Under a floor robot, this panel covers the battery's cover, frames the suction channel and carries a rubber scraper. Heights are from the floor, with x to the robot's left, y rearward and the origin under the body's centre.

It lies on the chassis at z = 10. The channel's lip is a slot shape, 156.4 × 20.9 mm about (−20, −41.8), and reaches down to z = 6.5. Two chassis windows, 8.4 × 2.9 mm, lie at x = −60 and 40, y = −69.4; behind each is a catch at z = 22, facing forward at y = −68. A gap for a blade, 2.7 mm wide at z = 10, runs up through the chassis floor and the middle of each catch. Peg holes of 3.2 mm are at (−72, −72) and (44, −60.5). The scraper, 141 × 1.5 mm, stands at y = −28.2 from x = −91 to 50, with its top at z = 8.7.

Dirt arrives from the front and must reach an inlet at x = 0. The robot crosses 3 mm floor edges. The panel should open only with a tool. 100,000 a year.

One ABS moulding does all three jobs. It hangs down to z = 6.3 at the scraper, and to 5.7 at two small lugs behind it, well clear of a 3 mm edge, and rises to z = 8.5 at the front so that it slides over edges. A shallow scoop ahead of the channel guides air and dirt toward x = 0, but the channel's lip crosses its end, 1.8 mm below its roof at z = 8.3. Dirt must still pass under the lip at z = 6.5, and taller crumbs stop there or, above 7.3 mm, at the panel's own step just ahead of the scoop. To let in crumbs up to 8.2 mm, the chassis needs a notch in the lip's front, 58 mm wide about x = 0 and up to z = 8.3, and the scoop's front must move 4 mm forward, through that step.

Two hooks hold it, each 12 mm long up to its 0.8 mm barb. With a 1.5 mm root, snapping in strains the root by 1.5 × 1.5 × 0.8/12² = 1.3%, which ABS stands for occasional opening. The barbs have square backs, so pulling does not free them; a blade up to 2.5 mm wide, through the 8 × 4 mm window beside each hook and the gap in its catch, does. The mould forms the barbs through the same windows, without slides. Two 3 mm pegs stop the panel from shifting off its catches.

The scraper's slot is 1.2 mm wide for a 1.5 mm strip, so it grips by squeeze. The rear stays up to 3.7 mm thick, which costs cooling time.

The model, in CadQuery:

```python
"""Hatch."""

import math
import cadquery as cq

WALL = 2.0
DRAFT = 1.0
RIB_DRAFT = 0.75
HOOK_T, HOOK_BARB, HOOK_FREE, HOOK_ARM = 1.3, 0.8, 0.05, 12  # snap hooks with square backs, which let go only when they are pressed aside
BODY_R = 135
BELLY = 10
FLOOR = BELLY + WALL
CHANNEL_X, CHANNEL_Y, CHANNEL_W = (-97, 57), -41.8, 18.5
CHANNEL_LIP = 1.2
HATCH = [(-73.5, -97.5, 3), (45, -97.5, 2), (45, -75, 20), (53, -57, 10), (61, -47, 12), (61, -37, 12), (53.5, -24, 3), (-95, -24, 3), (-102.5, -37, 12), (-102.5, -47, 12)]
HATCH_LOW = 6.3
HATCH_SLOPE = [(-98, 8.5), (-67.5, 8.2), (-66.5, 7.3), (-57.5, 7.2), (-56.5, HATCH_LOW), (-23, HATCH_LOW)]
SCOOP_HALF, SCOOP_Y, SCOOP_Z = 29, -64.5, 8.3
HATCH_HOOKS, HOOK_Y, HOOK_WINDOW = (-60, 40), -68, (8, 4)
HATCH_CATCH = BELLY + HOOK_ARM
HATCH_PEGS = [(-72, -72), (44, -60.5)]
HATCH_PEG_D = 3
SCRAPER_X, SCRAPER_Y, SCRAPER_T, SCRAPER_Z, SCRAPER_LUGS = (-91, 50), -28.2, 1.5, (0.8, 8.7), (-58.5, 17)


def lean(height, draft=DRAFT):
    return height * math.tan(math.radians(draft))


def outline(corners):
    """A closed outline through corners (x, y) or (x, y, radius)."""
    points = [c[:2] for c in corners]
    sketch = cq.Sketch().polygon([*points, points[0]])
    for x, y, r in (c for c in corners if len(c) > 2):
        sketch = sketch.reset().vertices(cq.selectors.NearestToPointSelector((x, y, 0))).fillet(r)
    return sketch.reset()


def level(z):
    return cq.Workplane("XY", origin=(0, 0, z))


def hook(width, z0, catch):
    """A snap hook whose face rises from y = 0 and whose barb points along +y."""
    face, top = lean(catch - z0, RIB_DRAFT), catch + 3.2
    arm = (
        cq.Workplane("YZ")
        .polyline([(-HOOK_T - 0.2, z0), (0, z0), (face, catch + HOOK_FREE), (face + HOOK_BARB, catch + HOOK_FREE), (face + HOOK_BARB - 0.02, catch + 0.7), (face - 0.3, top), (face - HOOK_T, top)])
        .close()
        .extrude(width, both=True)
    )
    return arm.intersect(level(z0).rect(width, 4 * HOOK_T).extrude(top + 1 - z0, taper=RIB_DRAFT))


hatch = level(BELLY).placeSketch(outline(HATCH)).extrude(HATCH_LOW - BELLY, taper=3)
hatch = hatch.cut(
    cq.Workplane("YZ")
    .polyline([*HATCH_SLOPE, (HATCH_SLOPE[-1][0], 0), (HATCH_SLOPE[0][0], 0)])
    .close()
    .extrude(BODY_R, both=True)
)

scoop = outline([(-SCOOP_HALF - 2, CHANNEL_Y - 6), (-SCOOP_HALF - 1, -58, 6), (-17, SCOOP_Y - 1, 18), (17, SCOOP_Y - 1, 18), (SCOOP_HALF + 1, -58, 6), (SCOOP_HALF + 2, CHANNEL_Y - 6)])
hatch = hatch.cut(level(HATCH_LOW - 0.3).placeSketch(scoop).extrude(SCOOP_Z - HATCH_LOW + 0.3, taper=35))

grow = CHANNEL_LIP + 0.3
hatch = hatch.cut(
    level(HATCH_LOW)
    .center(sum(CHANNEL_X) / 2, CHANNEL_Y)
    .slot2D(CHANNEL_X[1] - CHANNEL_X[0] + 2 * grow, CHANNEL_W + 2 * grow)
    .extrude(BELLY - HATCH_LOW, taper=DRAFT)
)

for x in SCRAPER_LUGS:
    hatch = hatch.union(
        level(HATCH_LOW)
        .polyline([(x - 2, SCRAPER_Y + 1.3), (x + 2, SCRAPER_Y + 1.3), (x + 0.7, SCRAPER_Y + 3.6), (x - 0.7, SCRAPER_Y + 3.6)])
        .close()
        .extrude(-0.6)
    )
hatch = hatch.cut(
    level(HATCH_LOW)
    .center(sum(SCRAPER_X) / 2, SCRAPER_Y)
    .rect(SCRAPER_X[1] - SCRAPER_X[0] + 0.2, 0.8 * SCRAPER_T)
    .extrude(SCRAPER_Z[1] - HATCH_LOW)
)
hatch = hatch.cut(
    level(HATCH_LOW)
    .pushPoints([(x, HOOK_Y + HOOK_WINDOW[1] / 2) for x in HATCH_HOOKS])
    .rect(*HOOK_WINDOW)
    .extrude(BELLY - HATCH_LOW)
)

for x, y in HATCH_PEGS:  # they keep the hooks on their catches
    hatch = hatch.union(
        cq.Workplane("XZ", origin=(x, y, 0))
        .polyline([(0, BELLY), (HATCH_PEG_D / 2, BELLY), (HATCH_PEG_D / 2 - 0.03, FLOOR), (HATCH_PEG_D / 2 - 0.6, FLOOR + 1), (0, FLOOR + 1)])
        .close()
        .revolve(360, (0, 0, 0), (0, 1, 0))
    )
for x in HATCH_HOOKS:
    hatch = hatch.union(hook(HOOK_WINDOW[0] - 1, BELLY, HATCH_CATCH).translate((x, HOOK_Y, 0)))

result = hatch
```
